Inside a sealed control box we want one carrier that is fitted out and wired on the bench, then dropped in from above. Twelve a year.

**Box:** 257 × 173 mm inside. Four M6 studs stand on the floor at 212 × 146 mm about its centre. Tall spacers screw onto them, clamp the carrier and hold the lid 135 mm above the carrier's floor.

**Safety controller:** 0.75 kg, clips on a 35 mm rail 7.5 mm high. It takes 112.5 mm along the rail, 100 mm across it and stands 121 mm off it; its plugs add 8 mm. The rail has two M4 screws 70 mm apart.

**I/O board:** 110 × 80 mm, M3 screws at 100 × 70 mm, centred 66 mm to the right of the box's centre.

Once the carrier is in, nobody can hold a nut behind it. Dry inside; jolts of 3 g.

Lay the controller flat and it needs 7.5 + 121 + 8 = 136.5 mm under a lid at 135 mm. So it goes on its side: the carrier is an angle, with the rail on a 95 mm upright at the left end and the board on the floor to the right.

Aluminium 5052-H32 bends without cracking and is light; inside a dry box it needs no coating. The sheet is 2.66 mm, laser cut and bent once. At 3 g the controller puts about 1.5 N m on the upright, under 10 MPa across its 168 mm width.

The floor is 248 × 168 mm, which leaves a few millimetres all round for dropping it in. Its four stud holes are 7.5 mm, to go over welded studs without a fight.

Holes for two clinch nuts behind the rail and four clinch standoffs under the board are drilled, because those fasteners need round, close holes. Every screw then goes in from the front.

CAD program (CadQuery, mm):

```python
"""Control plate. Fitted out on the bench: its foot carries the I/O board, its upright the rail of the safety controller."""

import cadquery as cq

SKIN = 1.52
WEB = 2.66
LOOSE = {4: 5.2, 6: 7.5}  # where bends or welds lie between the holes
CONTROL_BOX_Z = 182
CONTROL_L = 260
CONTROL_W = 176
CONTROL_PITCH = (212, 146)
CONTROL_SPACER_H = 135
CONTROL_Z = CONTROL_BOX_Z + SKIN + WEB
DIN_PITCH = 70
DIN_X, DIN_Z, UPRIGHT_H = -119, CONTROL_Z + CONTROL_SPACER_H / 2, 95
CLINCH_NUT, STANDOFF = (5.4, 7.9, 0.9, 2), (4.2, 10)  # shank, body and their heights; shank and length
BOARD_X = 66
BOARD_PITCH = (100, 70)


def grid(dx, dy, x=0, y=0):
    return [(x + a * dx / 2, y + b * dy / 2) for a in (1, -1) for b in (1, -1)]


SIDES = (1, -1)
DIN_SCREWS = [(s * DIN_PITCH / 2, 0) for s in SIDES]

back, front = DIN_X - WEB, CONTROL_L / 2 - 4
chassis = (
    cq.Workplane("XZ")
    .polyline([(back, 0), (front, 0), (front, WEB), (DIN_X, WEB), (DIN_X, UPRIGHT_H), (back, UPRIGHT_H)])
    .close()
    .extrude(CONTROL_W / 2 - 4, both=True)
    .edges(cq.selectors.NearestToPointSelector((DIN_X, 0, WEB)))
    .fillet(WEB)
    .edges(cq.selectors.NearestToPointSelector((back, 0, 0)))
    .fillet(2 * WEB)
)
chassis = (
    chassis.faces("<Z")
    .workplane(origin=(0, 0, 0))
    .pushPoints(grid(*CONTROL_PITCH))
    .hole(LOOSE[6])
    .faces("<Z")
    .workplane(origin=(0, 0, 0))
    .pushPoints(grid(*BOARD_PITCH, BOARD_X))
    .hole(STANDOFF[0])
    .faces("<X")
    .workplane(origin=(0, 0, 0))
    .pushPoints([(y, DIN_Z - CONTROL_Z + WEB) for y, z in DIN_SCREWS])
    .hole(CLINCH_NUT[0])
)

result = chassis
```
